A compass stands on a thin mast beside the drone's canopy. If it turns, the aircraft flies the wrong way, so the foot you are designing must hold the mast upright and stop it from rotating, even after it has been taken off and put back.

The mast is a 6 mm rod. Near its lower end it has a flat, 0.5 mm deep and 8 mm long, centred 6 mm from the end and facing port. The foot stands on a 2 mm plate with a 4.5 mm hole on the mast's axis and a 2.1 mm hole 5.5 mm ahead of it. The canopy's side is 9 mm inboard of the axis. In a rough landing the compass pulls sideways with about 2 N, some 200 mm up. Rain and spray reach it.

Two joints could turn here, foot on plate and mast in foot, and each gets its own key.

The foot is a turned 6061 cylinder, 16 mm across, which clears the canopy by 1 mm, and 22 mm high. An M4 thread up its axis takes a screw from under the plate. That screw alone would let it rotate, so a 2 mm hole, 6 mm deep and 5.5 mm ahead of the axis, holds a pressed spring pin that enters the plate's small hole.

The rod goes 12 mm into a 6.15 mm bore from the top. An M3 set screw enters from port, 6 mm below the rim, and lands in the middle of the rod's flat. The flat sets the mast's heading, but only if the screw lands on it: the screw would tighten on the rod's round side too, and leave the compass askew. So whoever puts the mast back turns the rod to and fro while running the screw in, and tightens it only once the flat stops the rod both ways.

The landing pull is 2 × 0.2 = 0.4 N m. Over the foot's 8 mm radius that is about 50 N on the screw, so the size comes from the pin and the bore, not from strength.

CAD program (build123d, mm):

```python
"""Mast foot."""

from build123d import *

SHEET = 2
PIN_D = 2
PIN_LENGTH = 8
SOCKET_PLAY = 0.15
MAST_D = 6
MAST_GRIP = 12
FOOT_PIN_Y = -5.5
FOOT_D = 16
FOOT_H = 22
MAST_BORE = MAST_D + SOCKET_PLAY
UP = (Align.CENTER, Align.CENTER, Align.MIN)
OUTBOARD = Rot(0, 90, 0)

with BuildPart() as foot:
    Cylinder(FOOT_D / 2, FOOT_H, align=UP)
    chamfer(foot.edges().filter_by(GeomType.CIRCLE), 0.5)
    Hole(2)
    with Locations((0, 0, FOOT_H)):
        Hole(MAST_BORE / 2, MAST_GRIP)
    with Locations(Pos(0, 0, FOOT_H - MAST_GRIP / 2) * OUTBOARD):
        Cylinder(1.5, FOOT_D, align=UP, mode=Mode.SUBTRACT)
    with Locations((0, FOOT_PIN_Y, 0)):
        Cylinder(PIN_D / 2, PIN_LENGTH - SHEET, align=UP, mode=Mode.SUBTRACT)

result = foot.part
```
